Dust must be kept out of the underside of a piezo stage. The aluminium frame is 80 mm square and stands on four corner pads, each 10 mm square with an R2 inner corner. Between the pads its underside lies 1.5 mm above the bench. Inside, the moving table and some screw heads come down to 2 mm above the bench, and must never be touched.

M2 threads open downward in the frame. From its centre, with the cable at +y, they lie at (±13.5, -37), (±36.5, ±9) and (±24.5, 32.2). The openings to cover are the table's window, 62.5 mm along x and 60 mm along y with R3.5 corners; four pockets for the hinges' feet, which lie beside the window and reach x = ±38.9 and y = ±28.3; the probe's bay, which reaches x = -29.2 between y = -28.5 and -37, and its nest, which reaches y = -38.3; the wire duct, from x = -12 to 17 and y = 32.5 to 37.5; and the wire exit, 6 mm wide, which runs out through the rear edge at y = 40 to a cable block whose underside is level with the frame's. A groove for the probe's lead, 1.5 mm wide, cuts across the inner corners of both pads at -x. Nothing may reach the bench, or the stage would rock. The part carries no load, but it shouldn't strain the frame when the room warms by a few degrees. It is taken off for service. 300 a year.

There are only 1.5 mm between frame and bench, so a flat sheet it is. At 1 mm thick it leaves 0.5 mm to the bench and 0.5 mm to the table above.

The shape is a cross: a 79.6 mm square with its corners cut out round the pads. The arms are 59 mm wide in the 60 mm between pads, which leaves 0.5 mm on each side, so the sheet never wedges against a pad. Arms of 57.5 mm would leave gaps of 0.3 mm at the window's four corners and 0.45 mm by 6 mm along the probe's bay. At 59 mm the sheet laps over the frame by 0.75 mm at those corners and by 0.3 mm along the bay.

A straight rear edge would leave a gap of 0.2 mm by 6 mm at the wire exit, so a tab 10 mm wide reaches y = 41, 1 mm under the cable block.

No sheet can cover the lead groove at the pads: about 3 mm of it lies open at each pad that it crosses. Neutral-cure silicone fills it there round the lead, level with the frame's underside between the pads, 1.5 mm above the bench and no lower. It cures before the sheet goes on, so the sheet still comes off for service.

Aluminium grows with the frame, where steel would pull on it. 5052-H32 is the ordinary sheet for this and anodises well. Laser cutting needs no tool, which suits 300 a year.

The eight holes are Ø2.4, countersunk to Ø3.5 from outside, so that small M2 countersunk heads end flush with the sheet. The countersink is 0.55 mm deep and leaves a land under it.

The model, in build123d:

```python
"""Bottom cover. Its outer face is z = 0."""

import math
from build123d import *

COVER_W, COVER_ARM, COVER_T = 79.6, 59, 1
COVER_R, COVER_TIP_R = 2, 0.5
COVER_TAB_W, COVER_TAB_Y = 10, 41  # shuts the wire exit, under the cable block
COVER_SCREWS = [(side * x, y) for x, y in ((13.5, -37), (36.5, -9), (36.5, 9), (24.5, 32.2)) for side in (1, -1)]
COVER_HOLE_D = 2.4
CSK_D = 3.5


def below(z):
    """A plane at height z that faces down, with x as in the product and y reversed."""
    return Plane((0, 0, z), x_dir=(1, 0, 0), z_dir=(0, 0, -1))


def round_corners(sketch, where, radius):
    """Fillets the corners of a sketch that lie at the given (|x|, |y|)."""
    fillet([v for v in sketch.vertices() if math.dist((abs(v.X), abs(v.Y)), where) < 0.01], radius)


def cover_outline():
    """A square with its corners cut out round the frame's pads, and a tab at the rear."""
    with BuildSketch() as s:
        RectangleRounded(COVER_W, COVER_ARM, COVER_TIP_R)
        RectangleRounded(COVER_ARM, COVER_W, COVER_TIP_R)
        round_corners(s, (COVER_ARM / 2, COVER_ARM / 2), COVER_R)
        with Locations((0, COVER_TAB_Y / 2)):
            RectangleRounded(COVER_TAB_W, COVER_TAB_Y, COVER_TIP_R)
    return s.sketch


with BuildPart() as cover:
    extrude(cover_outline(), COVER_T)
    with Locations(*[Pos(x, y) * below(0).location for x, y in COVER_SCREWS]):
        CounterSinkHole(COVER_HOLE_D / 2, CSK_D / 2, counter_sink_angle=90)

result = cover.part
```
